This is the reaction vessel of a jacketed laboratory flask; it carries the other glass parts. Heights are from the middle of its body, in mm.

- Hold 500 mL, visible, of solvents or hydrochloric acid.
- Carry three upright borosilicate sockets, 28 outside and 23 bore at their lower ends: one on the axis at +58.5, two at 47 either side at +50.5.
- Meet the jacket's upper rim at −7.5: 116.5 outside, 111.6 inside, widening downwards at 34° from vertical.
- Meet the edge of the jacket's 28 bottom hole. The jacket there is a bowl of radius 69.5 outside, 67.5 inside; leave 10 or more for liquid above it.
- Meet a drain tube, 13 outside and 9 bore, at −78.
- Withstand vacuum inside with 0.3 bar in the jacket, 50 K between the two liquids, and 5 N sideways 100 below the drain's end.
- 400 a year.

Visible contents, acid and a 50 K difference call for borosilicate glass. At 400 a year it is blown from tube on a lathe, and the side necks are fused on by hand.

A sphere 105 mm outside with a 2 mm wall holds 539 mL and leaves 15 mm for liquid beneath. An upright tube 47 mm off the axis would overhang the sphere, so each side neck bends 24° inwards before it joins.

The lip and the collar run out into the jacket's wall, so the jacket can be butt-fused. The drain passes through in one piece, which leaves no seam between bath and product. The corner under the lip is rounded to 2 mm. The drain's bore swells to about 11.5 mm inside the collar, to keep the wall even where three walls meet.

The 5 N load bends the drain to 5 × 102 / 166 = 3.1 MPa, under the 7 MPa I allow. A small ring runs round the foot of the centre neck.

The model, in FreeCAD:

```python
"""Flask."""

import FreeCAD as App
import Part
from FreeCAD import Vector
from math import acos, cos, pi, radians, sin, sqrt, tan

SPHERE_R, NECK_D, DRAIN_D = 52.5, 28, 13
WALL = 2
NECK_WALL = 2.5
TUBE_WALL = 2
CENTRE_TOP, CENTRE_FLARE, CENTRE_BLEND = 58.5, 12, 8
RING_D, RING_Z, RING_R = 39, 48, 1.5  # seam round the foot of the centre neck
SIDE_X, SIDE_TOP, SIDE_BLEND = 47, 50.5, 5
ELBOW_R, ELBOW_ANGLE, ELBOW_LEG = 36, 24, 28
DRAIN_BLEND, DRAIN_Z = 9, -78
BOWL_R, SHOULDER_ANGLE, SHOULDER_Z = 69.5, 34, 1
LIP_Z, LIP_BLEND, CROTCH_R = -7.5, 10, 2
COLLAR_D, COLLAR_BLEND, FOOT_BLEND = 28, 8, 4
SWELL_D, SWELL_Z, SWELL_L, SWELL_R = 12, -69, 11, 6  # the bore follows the collar, for an even wall
DRAIN_BORE = DRAIN_D - 2 * TUBE_WALL

ORIGIN = Vector(0, 0, 0)


def point(r, z):
    return Vector(0, r, z)


def polar(radius, angle):
    return point(radius * cos(angle), radius * sin(angle))


def toward(centre, radius, target):
    """Point of a circle on the way from its centre to the target."""
    way = target - centre
    return centre + way * (radius / way.Length)


def wall_through(r, z, angle):
    """A straight wall, as the angle of its normal and its distance from the origin."""
    return angle, r * cos(angle) + z * sin(angle)


def wall_at(wall, z):
    angle, distance = wall
    return point((distance - z * sin(angle)) / cos(angle), z)


def blend(wall, ball, off_wall, off_ball, way=-1):
    """Arc between a wall and a sphere: its end on the wall, its centre, its end on the sphere.

    The offsets are the arc's radius, positive where its centre lies outside the wall or the sphere.
    """
    angle, distance = wall
    turn = angle + way * acos((distance + off_wall) / (ball + off_ball))
    centre = polar(ball + off_ball, turn)
    return centre - polar(off_wall, angle), centre, polar(ball, turn)


def rounded(before, corner, after, radius):
    """Arc that rounds a corner between straight lines: start, centre, end."""
    u, v = toward(ORIGIN, 1, before - corner), toward(ORIGIN, 1, after - corner)
    half = u.getAngle(v) / 2
    reach = radius / tan(half)
    return corner + u * reach, toward(corner, radius / sin(half), corner + u + v), corner + v * reach


def meet(p, p_radius, q, q_radius):
    """Where two circles cross, on the right of the way from p to q."""
    gap = (q - p).Length
    along = (p_radius**2 - q_radius**2 + gap**2) / (2 * gap)
    across = sqrt(p_radius**2 - along**2)
    way = (q - p) * (1 / gap)
    return p + way * along + Vector(0, way.z, -way.y) * across


def turned(pieces):
    """Solid of revolution through points and arcs (start, centre, end), with straight lines between."""
    edges, here = [], pieces[-1]
    for piece in pieces:
        arc = piece if isinstance(piece, tuple) else (piece,)
        if (arc[0] - here).Length > 1e-6:
            edges.append(Part.makeLine(here, arc[0]))
        if len(arc) == 3:
            start, centre, end = arc
            middle = toward(centre, (start - centre).Length, (start + end) * 0.5)
            edges.append(Part.Arc(start, middle, end).toShape())
        here = arc[-1]
    return Part.Face(Part.Wire(edges)).revolve(ORIGIN, Vector(0, 0, 1), 360)


def sealed_sphere():
    """Section of the sphere and its drain, with the lip and the collar that run out into the jacket's wall."""
    drain = (0, DRAIN_D / 2)
    shoulder = wall_through(SPHERE_R, SHOULDER_Z, radians(SHOULDER_ANGLE))
    shoulder_inside = (shoulder[0], shoulder[1] - WALL)
    bowl_inside = BOWL_R - WALL

    collar = blend(drain, BOWL_R, COLLAR_BLEND, COLLAR_BLEND)
    foot = blend(drain, bowl_inside, FOOT_BLEND, -FOOT_BLEND)
    drain_blend = blend(drain, SPHERE_R, DRAIN_BLEND, DRAIN_BLEND)
    crotch = blend(shoulder_inside, SPHERE_R, -CROTCH_R, CROTCH_R)
    lip = blend(shoulder, SPHERE_R, LIP_BLEND, LIP_BLEND)
    return [
        point(0, DRAIN_Z),
        point(DRAIN_D / 2, DRAIN_Z),
        collar,
        (collar[2], ORIGIN, polar(BOWL_R, -acos(COLLAR_D / 2 / BOWL_R))),
        (polar(bowl_inside, -acos(COLLAR_D / 2 / bowl_inside)), ORIGIN, foot[2]),
        foot[::-1],
        drain_blend,
        (drain_blend[2], ORIGIN, crotch[2]),
        crotch[::-1],
        wall_at(shoulder_inside, LIP_Z),
        wall_at(shoulder, LIP_Z),
        lip,
    ]


def drained_room():
    """Section of the room in the sphere and its drain."""
    bore = DRAIN_BORE / 2
    corners = [point(bore, DRAIN_Z), point(bore, SWELL_Z - SWELL_L / 2), point(SWELL_D / 2, SWELL_Z),
               point(bore, SWELL_Z + SWELL_L / 2), point(bore, 0)]
    swell = [rounded(*corners[i:i + 3], SWELL_R) for i in range(3)]
    drain_blend = blend((0, bore), SPHERE_R - WALL, DRAIN_BLEND + WALL, DRAIN_BLEND + WALL)
    return [point(0, DRAIN_Z), corners[0]] + swell + [drain_blend]


def bulb(inside):
    """Sphere, centre neck and drain: their outside, or the room in them."""
    neck = NECK_D / 2 - NECK_WALL * inside
    ball = SPHERE_R - WALL * inside
    radius = CENTRE_BLEND + WALL * inside
    section = drained_room() if inside else sealed_sphere()
    below = section[-1][2]
    neck_wall = wall_through(neck, CENTRE_TOP, radians(CENTRE_FLARE))
    neck_end, neck_centre, neck_foot = blend(neck_wall, ball, radius, radius, way=1)
    if inside:
        section += [(below, ORIGIN, neck_foot), (neck_foot, neck_centre, neck_end)]
    else:
        ring = point(RING_D / 2, RING_Z)
        lower = meet(ORIGIN, ball + WALL, ring, RING_R + WALL)
        upper = meet(neck_centre, radius - WALL, ring, RING_R + WALL)
        ring_start, ring_end = toward(ring, RING_R, lower), toward(ring, RING_R, upper)
        ring_foot, ring_top = toward(ORIGIN, ball, lower), toward(neck_centre, radius, upper)
        section += [
            (below, ORIGIN, ring_foot),
            (ring_foot, lower, ring_start),
            (ring_start, ring, ring_end),
            (ring_end, upper, ring_top),
            (ring_top, neck_centre, neck_end),
        ]
    return turned(section + [point(neck, CENTRE_TOP), point(0, CENTRE_TOP)])


def neck_path(side):
    """Centre line of a side neck, from its socket down into the sphere."""
    def elbow(angle):
        return Vector(side * (SIDE_X - ELBOW_R + ELBOW_R * cos(angle)), 0, SIDE_TOP - ELBOW_R * sin(angle))

    angle = radians(ELBOW_ANGLE)
    end = elbow(angle)
    leg = Vector(-side * sin(angle), 0, -cos(angle)) * ELBOW_LEG
    return Part.Wire([Part.Arc(elbow(0), elbow(angle / 2), end).toShape(), Part.makeLine(end, end + leg)])


def necked_bulb(inside):
    """The bulb with its side necks, which bend in to meet the sphere."""
    part = bulb(inside)
    ball = SPHERE_R - WALL * inside
    for side in (-1, 1):
        socket = Part.Wire([Part.makeCircle(NECK_D / 2 - NECK_WALL * inside, Vector(side * SIDE_X, 0, SIDE_TOP))])
        part = part.fuse(neck_path(side).makePipeShell([socket], True, False))
        # the seam between neck and sphere lies on the sphere, well off the axis
        seam = [e for e in part.Edges
                if side * e.CenterOfMass.x > SIDE_X / 2
                and abs(e.valueAt((e.FirstParameter + e.LastParameter) / 2).Length - ball) < 0.01]
        part = part.makeFillet(SIDE_BLEND + WALL * inside, seam)
    return part


result = necked_bulb(inside=False).cut(necked_bulb(inside=True))
Part.show(result)
```
